- Lower half and backbone of a 132 g toy quadcopter; each rotor lifts up to 0.45 N. 100,000 a year.
- Datum: body centre, y to the nose, z up from the seam; arms at 45°. Sizes in mm.
- Upper shell: waist 33 from centre; pods of radius 15.5 at 102.5 along each arm. Its 3.1 bosses end at (40, 0), z 8.5, and (80, ±5.5), z 0.8.
- Motor holders: screws at (91.3, ±7.6), z −5.9, and 12.8 from the rotor at 28°, z −2.5. Gear radius 11.04, its shaft down to z −11.3.
- Circuit board: underside z −11.4, screws at x ±12, y 11 and −18.5.
- Cell: 44 × 26.5 × 10, from the tail, front end at y 12.6.
- Door: 1.5 pin at y −34, z −33.1; latches at y −31, z −12.4.
- Skid pegs: 6 along x, 3.6 along y, 12.4 long with barbs 10.5 up, at (±37.1, ±37.1), from z −26.
- Guard studs: 3.2, at 117.8 along, ending at z −4.
- Lamp lenses: 15 × 9, at 68.5 along.
- Switch: 3.7 × 8.6, at (−23.5, 14), face z −28.1.
- Four motor and lamp wires in each arm.

Nearly every neighbour hangs on this piece, so I make it one ABS moulding with a 0.9 mm wall and let the mould place all the seats. It is pulled downward, and most bosses and wells stand along that pull.

The cell's way in is the exception. A slide from the tail forms a bay 26.8 wide and 11 high, which widens toward the tail by 0.6° a side so that the slide comes out. A second slide forms the hinge bore.

The twelve screw wells are tubes that rise to meet the upper shell's bosses and take them 0.8 deep, so the seam cannot shear. Between the two wells at each neck a rib ties them together, with a 2.6 notch for the motor's wires.

The boss for the holder's outer screw grows out of the pod wall and is cut back to leave the gear its room. Each skid peg gets its own tube, ribbed to the socket wall, because landing loads arrive there. Six 3.4 holes in each pod's floor let air to the motor.

The model, in CadQuery:

```python
"""Lower shell."""

import math
import cadquery as cq

ROTOR_PITCH = 145
ARM = ROTOR_PITCH / math.sqrt(2)
ARM_ANGLES = (135, 45, -45, -135)  # front left, front right, rear right, rear left
CORNERS = ((-1, 1), (1, 1), (1, -1), (-1, -1))
WALL, DRAFT, PLAY = 0.9, 0.6, 0.15
WAIST, POD_R = 33, 15.5
OUTLINE = [(33, 16.4), (42, 12.8), (52, 10.2), (61, 8.7), (69, 8.2), (77, 9.4), (85, 12.4), (93, 14.8)]  # along the arm, half width
BELLY = [(0, 29.3, 3.8), (22, 29, 3.8), (32, 27, 3.6), (43, 20, 3.1), (54, 15, 2.8), (72, 12.2, 2.8), (88, 13.1, 3.8), (ARM, 13.5, 4.5)]  # radius, height, fullness
RIM_LEAN = 0.05
PILOT_D, PILOT_L, CLEAR_D, BOSS_D, WELL_D = 1.1, 4.8, 1.6, 3.1, 3.1
ROOT_SCREW, NECK_SCREW = 40, (80, 5.5)
SHELL_SCREWS = [(ROOT_SCREW, 0, 8.5), (*NECK_SCREW, 0.8), (NECK_SCREW[0], -NECK_SCREW[1], 0.8)]  # along the arm, across it, height at which the bosses meet
SPIGOT = 0.8
NOTCH_W, NOTCH_Z = 2.6, -5.5  # for the motor's wires
TAIL_Y, KEEL_Z, TAIL_TOP = -41, -31, -9.5
KEEL_W, KEEL_FOOT_W, KEEL_R = 39.5, 36, 3
CHIN_Y, CHIN_R, CHIN_LEAN, CHIN_EDGE = 29.8, 45, 6, 1.5
PROW_Y, PROW_W, PROW_FOOT_W, PROW_RISE = (15, 42), 48, 26, 4.5  # toward the chin the keel rises, and its sides flare into the belly
BLISTER_X, BLISTER_Y, BLISTER_Z = 23.5, 14, -29  # a raised pad to each side of the keel
BAY_W = 26.8
BAY_H = 11
BAY_Y = (-27, 12.6)
BAY_WINDOWS = [(-19.5, 9), (4, 12)]  # middle, length
RISE = math.tan(math.radians(DRAFT))
DOOR_SWING = 100
HINGE_Y = -34
PIN_D = 1.5
KNUCKLE_W = 7
EAR_R = 1.8
HEEL = 2.2
KNUCKLE_BORE = PIN_D
CATCH_Y, CATCH_Z, CATCH_W = -31, -12.4, 2.4
FLANGE_Z = -6.5
HOLDER_SCREW = (-11.2, 7.6)
HOLDER_PILOT = 0.6
STRUT_R = 12.8
STRUT_ANGLE = 28
STRUT_Z = -2.5
GEAR_ROOM = 11.45
LUG_X = 15.3
LUG_D = 5.4
LUG_FOOT = -8.5
STUD_D = 3.2
STUD_Z = -4
SOCKET_X, SOCKET_D, SOCKET_Z, SOCKET_LEAN = 52.5, 12.5, -26, 6
PEG, PEG_L, PEG_PLAY, PEG_KEY = (6, 3.6), 10.5, 0.1, 0.6  # a flat tenon; its two bevelled corners point inboard, so that the skid goes in one way only
PEG_XY = SOCKET_X / math.sqrt(2)
LENS_X = 68.5
LENS = (15, 9)
LENS_R = 2.5
LENS_SEAT = -8.6
POD_VENTS, POD_VENT_R, POD_VENT_D = 6, 6.5, 3.4
BOARD_Z = -11.4
BOSS_X, BOSS_YS = 12, (11, -18.5)
BOARD_HOLES = [cq.Location((side * BOSS_X, y, 0)) for y in BOSS_YS for side in (-1, 1)]
SWITCH_X, SWITCH_Y, SWITCH_Z = -BLISTER_X, BLISTER_Y, BLISTER_Z + WALL
SWITCH, KNOB, SWITCH_TRAVEL = (3.7, 8.6, 3.5), (1.5, 4), 2  # SS12D00G4


def count_to(values, x):
    """How many of the rising values do not exceed x."""
    return sum(value <= x for value in values)


def blend(rows, x):
    """The other columns of a table at x, on smooth curves that never overshoot it and end level."""
    x = min(x, rows[-1][0])
    k = min(count_to([r[0] for r in rows], x), len(rows) - 1)

    def slope(i, c):
        if i in (0, len(rows) - 1):
            return 0
        p, q = ((rows[j + 1][c] - rows[j][c]) / (rows[j + 1][0] - rows[j][0]) for j in (i - 1, i))
        return 2 * p * q / (p + q) if p * q > 0 else 0

    a, b = rows[k - 1], rows[k]
    h = b[0] - a[0]
    t = (x - a[0]) / h
    return [(1 + 2 * t) * (1 - t) ** 2 * a[c] + t * (1 - t) ** 2 * h * slope(k - 1, c) + t * t * (3 - 2 * t) * b[c] + t * t * (t - 1) * h * slope(k, c)
            for c in range(1, len(a))]


def post(d, z0, z1, draft=DRAFT):
    """A round post or hole, d across at z0, that narrows toward z1 by its draft."""
    start, way, high = cq.Vector(0, 0, z0), cq.Vector(0, 0, z1 - z0), abs(z1 - z0)
    if draft:
        return cq.Solid.makeCone(d / 2, d / 2 - high * math.tan(math.radians(draft)), high, start, way)
    return cq.Solid.makeCylinder(d / 2, high, start, way)


def prism(outline, z0, z1, draft):
    """An outline drawn from z0 to z1, narrowing by its draft."""
    part = outline.extrude(abs(z1 - z0), taper=draft)
    return part.val().moved(cq.Location(cq.Plane((0, 0, z0), (1, 0, 0), (0, 0, z1 - z0))))


def block(x, y, z0, z1, draft=DRAFT, shape=cq.Workplane.rect):
    """A block x by y at z0, that narrows toward z1 by its draft."""
    more = 2 * abs(z1 - z0) * math.tan(math.radians(max(-draft, 0)))
    wide_end = shape(cq.Workplane("XY"), x + more, y + more)
    return prism(wide_end, *((z1, z0) if draft < 0 else (z0, z1)), abs(draft))


def oval(length, width, z0, z1, draft):
    return block(length, width, z0, z1, draft, cq.Workplane.slot2D)


def rounded(length, width, r, z0, z1, draft):
    def outline(plane, x, y):
        return plane.placeSketch(cq.Sketch().rect(x, y).vertices().fillet(r))

    return block(length, width, z0, z1, draft, outline)


def on_arms(*spots):
    """Spots (along the arm, across it) on all four arms."""
    return [cq.Location((0, 0, 0), (0, 0, 1), angle) * cq.Location((x, y, 0)) for angle in ARM_ANGLES for x, y in spots]


def put(spots, *shapes):
    """Copies of the shapes on all the spots."""
    return cq.Workplane("XY").newObject([shape.moved(spot) for spot in spots for shape in shapes])


def pair(x, y):
    return (x, y), (x, -y)


RIM = [(0, WAIST ** 2 / 2), (WAIST, WAIST ** 2 / 2),
       *((math.hypot(a, b), a * b) for a, b in [*OUTLINE, (ARM, POD_R), (2 * ARM - OUTLINE[-1][0], OUTLINE[-1][1])])]


def height(a, b):
    """How far the skin stands from the seam, a along an arm and b across it."""
    r = math.hypot(a, b)
    high, n = blend(BELLY, r)
    lean = RIM_LEAN ** (n / (n - 1))
    rise = lambda t: max(1 - t ** n + lean, 0) ** (1 / n) - lean ** (1 / n)
    return high * rise(abs(a * b) / blend(RIM, r)[0]) / rise(0)


def half_width(a):
    low, high = 0, a
    while high - low > 1e-9:
        b = (low + high) / 2
        low, high = (b, high) if a * b < blend(RIM, math.hypot(a, b))[0] else (low, b)
    return low


def section(u, wall, steps=30):
    """Points of the skin from an arm's spine down to its rim, wall deep; u runs from the waist (0) to the rotor (1)."""
    corner = WAIST / math.sqrt(2)
    a = corner + (ARM - corner) * u
    b, spine = half_width(a), a - corner * (1 - u) ** 3
    on_skin = lambda f: cq.Vector(spine + (a - spine) * f, b * f, height(spine + (a - spine) * f, b * f))
    shares = [math.sin(k * math.pi / 400) for k in range(201)]
    fine = [on_skin(f) for f in shares]
    run = [0]
    for p, q in zip(fine, fine[1:]):
        run.append(run[-1] + (q - p).Length)
    points, e = [], 1e-5
    for k in range(steps + 1):
        i = min(count_to(run, run[-1] * k / steps), 200)
        p = on_skin(shares[i - 1] + (shares[i] - shares[i - 1]) * (run[-1] * k / steps - run[i - 1]) / (run[i] - run[i - 1]))
        normal = cq.Vector((height(p.x - e, p.y) - height(p.x + e, p.y)) * (u < 1), height(p.x, p.y - e) - height(p.x, p.y + e), 2 * e)
        p = p - normal.normalized() * wall
        points.append(cq.Vector(p.x, p.y, -p.z * (k < steps)))
    return points


def pod_end(rim):
    """The pod's round end: the arm's last section, turned half way round the rotor's axis."""
    middle = cq.Vector(ARM, 0, 0)
    profile = cq.Wire.assembleEdges([rim, cq.Edge.makeLine(rim.endPoint(), middle), cq.Edge.makeLine(middle, rim.startPoint())])
    pod = cq.Solid.revolve(profile, [], 180, middle, cq.Vector(ARM, 0, -1))
    return next(f for f in pod.Faces() if f.geomType() != "PLANE")


def skin(wall=0, stations=60):
    """The solid below the seam: one half arm is lofted, mirrored, closed by the pod's round end and set on all four arms."""
    sections = [section(k / stations, wall) for k in range(stations + 1)]
    half = cq.Face.makeSplineApprox(sections, tol=0.015, minDeg=3, maxDeg=3)
    end = pod_end(max(half.Edges(), key=lambda e: e.Center().x))
    faces = [f.rotate(cq.Vector(0, 0, 0), cq.Vector(0, 0, 1), angle) for angle in ARM_ANGLES for f in (half, half.mirror("XZ"), end)]
    seam = cq.Face.makeFromWires(cq.Wire.assembleEdges([e for f in faces for e in f.Edges() if abs(e.positionAt(0.5).z) < 1e-4]))
    return cq.Solid.makeSolid(cq.Shell.makeShell([*faces, seam])).fix()


def keel_z(y):
    """The keel's underside, which rises toward the nose by the draft of the bay."""
    return KEEL_Z + (y - TAIL_Y) * RISE


def keel_section(y, wall=0, taper=0, lift=0, prow=False):
    top, foot = TAIL_TOP - wall - 2 * taper + lift, KEEL_Z + wall + lift + PROW_RISE * prow
    widths = (PROW_W, PROW_FOOT_W) if prow else (KEEL_W, KEEL_FOOT_W)
    wide, narrow = (w / 2 - wall - taper for w in widths)
    if prow:  # the wall is measured square to the leaning side
        lean = math.atan2((PROW_W - PROW_FOOT_W) / 2, top - foot)
        wide, narrow = wide - wall * (1 / math.cos(lean) + math.tan(lean) - 1), narrow - wall * (1 / math.cos(lean) - math.tan(lean) - 1)
    corners = [cq.Vector(-narrow, foot, 0), cq.Vector(narrow, foot, 0), cq.Vector(wide, top, 0), cq.Vector(-wide, top, 0)]
    outline = cq.Face.makeFromWires(cq.Wire.makePolygon(corners, close=True))
    outline = outline.fillet2D(KEEL_R - wall, outline.Vertices())
    return outline.outerWire().moved(cq.Location(cq.Plane((0, y, 0), (1, 0, 0), (0, -1, 0))))


def keel(wall=0, start=TAIL_Y, taper=0):
    """The keel from start to the chin, wall deep."""
    body = cq.Solid.makeLoft([keel_section(y, wall, taper, keel_z(y) - KEEL_Z, y == PROW_Y[1]) for y in (start, *PROW_Y)], True)
    chin = cq.Solid.makeCylinder(CHIN_R + wall, 80, cq.Vector(0, CHIN_R, -40), cq.Vector(0, 0, 1))  # the chin is hollow, as the outline above it
    chin = chin.moved(cq.Location((0, CHIN_Y, KEEL_Z), (1, 0, 0), -CHIN_LEAN))
    return cq.Workplane(obj=body).cut(chin).faces(">Y").edges().fillet(CHIN_EDGE - wall).val()


def blister(wall=0):
    """The pad that holds the switch, and its twin on the other side, wall deep."""
    length, width = (size + 0.2 + 2 * (WALL - wall) for size in SWITCH[:2])
    return rounded(length, width, WALL + 0.1 - wall, BLISTER_Z + wall, SWITCH_Z + 4.5 + wall, -DRAFT)


MOUTH_TAPER = (BAY_Y[0] - TAIL_Y) * RISE
BAY_ROOF = keel_z(BAY_Y[1]) + WALL + BAY_H + (BAY_Y[1] - BAY_Y[0]) * RISE + WALL
HINGE_Z = keel_z(HINGE_Y + HEEL) - EAR_R * math.sin(math.radians(DOOR_SWING)) + HEEL * math.cos(math.radians(DOOR_SWING))


def mouth():
    """The way through the tail."""
    return cq.Solid.makeLoft([keel_section(TAIL_Y, WALL), keel_section(BAY_Y[0], WALL, MOUTH_TAPER, MOUTH_TAPER)], True)


def tunnel():
    """The room for the cell, drafted toward the tail."""
    ends = []
    for y in (BAY_Y[0] - 1, BAY_Y[1]):
        more = (BAY_Y[1] - y) * RISE
        x, floor = BAY_W / 2 + more, keel_z(y) + WALL
        roof = floor + BAY_H + 2 * more
        ends.append(cq.Wire.makePolygon([cq.Vector(-x, y, floor), cq.Vector(x, y, floor), cq.Vector(x, y, roof), cq.Vector(-x, y, roof)], close=True))
    return cq.Solid.makeLoft(ends, True)


def fin(width, z0, z1, y0, y1):
    """A rib along Y from y0, drafted toward y1."""
    return block(width, z1 - z0, y0, y1).moved(cq.Location((0, 0, (z0 + z1) / 2), (1, 0, 0), -90))


def well(z, foot):
    """The tube round a screw well whose floor lies under z; it takes the upper shell's boss as a spigot."""
    return post(WELL_D + 2 * WALL, z + SPIGOT, foot, -DRAFT)


def bulkhead():
    """The rib between the neck's two wells, with a notch for the wires."""
    rib = cq.Workplane(obj=block(WALL, 2 * NECK_SCREW[1], NOTCH_Z + 3.5, -16, -DRAFT))
    return rib.cut(cq.Workplane(obj=block(2, NOTCH_W, NOTCH_Z, 0, -5))).val()


SOCKETS = [cq.Location((sx * PEG_XY, sy * PEG_XY, 0), (0, 0, 1), 90 - 90 * sx) for sx, sy in CORNERS]  # X points outboard
STRUT = cq.Location((0, 0, 0), (0, 0, 1), STRUT_ANGLE)


def peg_outline(more=0):
    x, y = (PEG[0] + more) / 2, (PEG[1] + more) / 2
    key = PEG_KEY + 0.3 * more
    return cq.Workplane("XY").polyline([(key - x, -y), (x, -y), (x, y), (key - x, y), (-x, y - key), (-x, key - y)]).close()


def peg_tube():
    """The tube round a peg's hole, tied to the socket's wall by a rib to each side."""
    top, foot = SOCKET_Z + PEG_L, SOCKET_Z + WALL / 2
    tube = cq.Workplane(obj=rounded(PEG[0] + 2 * WALL, PEG[1] + 2 * WALL, 1.3, top, foot, -DRAFT))
    return tube.union(cq.Workplane(obj=block(SOCKET_D + 2, WALL, top - 2, foot, -DRAFT))).val()


def strut_boss():
    """The boss under the holder's third foot, in a pod's frame: it grows out of the wall, and leaves the gear its room."""
    boss = oval(BOSS_D + 3, BOSS_D, STRUT_Z, -16, -DRAFT).moved(STRUT * cq.Location((STRUT_R + 1.5, 0, 0)))
    return cq.Workplane(obj=boss).cut(post(2 * GEAR_ROOM, STRUT_Z + 1, -17)).val()


def lens_plan(more, z0, z1, draft):
    return rounded(LENS[0] + 2 * more, LENS[1] + 2 * more, LENS_R + more, z0, z1, draft)


def make_lower_shell():
    deep = KEEL_Z - 1
    pods = on_arms((ARM, 0))
    lugs = on_arms((ARM + LUG_X, 0))
    holder_screws = on_arms(*pair(ARM + HOLDER_SCREW[0], HOLDER_SCREW[1]))

    bay = block(BAY_W + 2 * WALL + (BAY_Y[1] - BAY_Y[0]) * RISE * 2, BAY_Y[1] + WALL - BAY_Y[0], BAY_ROOF, deep, -DRAFT)
    bay = (
        cq.Workplane(obj=bay.translate(cq.Vector(0, (BAY_Y[0] + BAY_Y[1] + WALL) / 2, 0)))
        .union(put(BOARD_HOLES, post(BOSS_D + 0.2, BOARD_Z, BAY_ROOF - 0.1, -DRAFT)))
    )

    room = (
        cq.Workplane(obj=skin(WALL))
        .union(cq.Workplane(obj=keel(WALL, BAY_Y[0], MOUTH_TAPER)).add(mouth()))
        .union(put(on_arms((SOCKET_X, 0)), post(SOCKET_D - 2 * WALL + 0.15, SOCKET_Z + WALL, -9, -SOCKET_LEAN)))
        .cut(put(SOCKETS, peg_tube()))
        .cut(cq.Workplane(obj=bay.val()).add(fin(CATCH_W, CATCH_Z, TAIL_TOP - 0.4, CATCH_Y, TAIL_Y)))
    )
    for a, b, z in SHELL_SCREWS:  # screw wells and bulkheads
        room = room.cut(put(on_arms((a, b)), well(z, deep)))
    room = (
        room.cut(put(on_arms((NECK_SCREW[0], 0)), bulkhead()))
        .cut(put(holder_screws, post(BOSS_D, FLANGE_Z + HOLDER_PILOT, deep, -DRAFT)))
        .cut(put(pods, strut_boss()))
        .cut(put(lugs, post(LUG_D, 0, deep, -DRAFT)))
        .cut(put(on_arms((LENS_X, 0)), block(LENS[0] + 2 * (PLAY + WALL), 2 * LENS[1], LENS_SEAT, -16, -1)))
    )

    knuckle = rounded(KNUCKLE_W, 2 * EAR_R + 0.2, 0.6, keel_z(HINGE_Y) + WALL / 2, HINGE_Z - EAR_R, 1)
    blisters = [cq.Location((x, BLISTER_Y, 0)) for x in (-BLISTER_X, BLISTER_X)]
    shell = (
        cq.Workplane(obj=skin())
        .union(cq.Workplane(obj=keel()))
        .union(put(on_arms((SOCKET_X, 0)), post(SOCKET_D, SOCKET_Z, -8, -SOCKET_LEAN)))
        .union(put(lugs, post(LUG_D, 0, LUG_FOOT)))
        .union(put([cq.Location((0, HINGE_Y, 0))], knuckle))  # the door's knuckle
        .cut(cq.Workplane(obj=room.val()).add(tunnel()))
        .union(put(blisters, blister()))
        .cut(put(blisters, blister(WALL)))
    )
    for a, b, z in SHELL_SCREWS:
        spots = on_arms((a, b))
        shell = shell.union(put(spots, well(z, -1))).cut(
            put(spots, post(WELL_D, z - WALL, deep, -DRAFT), post(CLEAR_D, z - 1, z, 0), post(BOSS_D + PLAY, z, z + 1, -5))
        )

    vent_angles = [math.radians(30 + 360 / POD_VENTS * k) for k in range(POD_VENTS)]
    vents = on_arms(*((ARM + POD_VENT_R * math.cos(t), POD_VENT_R * math.sin(t)) for t in vent_angles))
    shell = (
        shell.cut(put(lugs, post(STUD_D + PLAY, STUD_Z, 1, -DRAFT), post(CLEAR_D, STUD_Z - 1, STUD_Z, 0), post(WELL_D, STUD_Z - WALL, deep, -DRAFT)))
        .cut(put(holder_screws, post(PILOT_D, FLANGE_Z + HOLDER_PILOT, FLANGE_Z + HOLDER_PILOT - PILOT_L, 0)))
        .cut(put([pod * STRUT * cq.Location((STRUT_R, 0, 0)) for pod in pods], post(PILOT_D, STRUT_Z, STRUT_Z - PILOT_L, 0)))
        .cut(put(BOARD_HOLES, post(PILOT_D, BOARD_Z, BOARD_Z - PILOT_L, 0)))
        # the pegs' holes and their lead-ins
        .cut(put(SOCKETS, prism(peg_outline(PEG_PLAY), SOCKET_Z, SOCKET_Z + PEG_L + 1, DRAFT), prism(peg_outline(PEG_PLAY + 0.8), SOCKET_Z, SOCKET_Z + 0.8, 30)))
        .cut(put(on_arms((LENS_X, 0)), lens_plan(PLAY, LENS_SEAT, -16, 1)))
        .cut(put(vents, post(POD_VENT_D, -11, -15, 0)))
        .cut(put([cq.Location((SWITCH_X, SWITCH_Y, 0))], block(KNOB[0] + 0.6, KNOB[0] + SWITCH_TRAVEL + 0.6, SWITCH_Z, deep)))
    )
    for y, length in BAY_WINDOWS:
        shell = shell.cut(put([cq.Location((0, y, 0))], block(2 * BOSS_X - 6, length, BAY_ROOF + 1, BAY_ROOF - 3)))
    return shell.cut(cq.Solid.makeCylinder(KNUCKLE_BORE / 2, KNUCKLE_W + 1, cq.Vector(-(KNUCKLE_W + 1) / 2, HINGE_Y, HINGE_Z), cq.Vector(1, 0, 0)))


result = make_lower_shell()
```
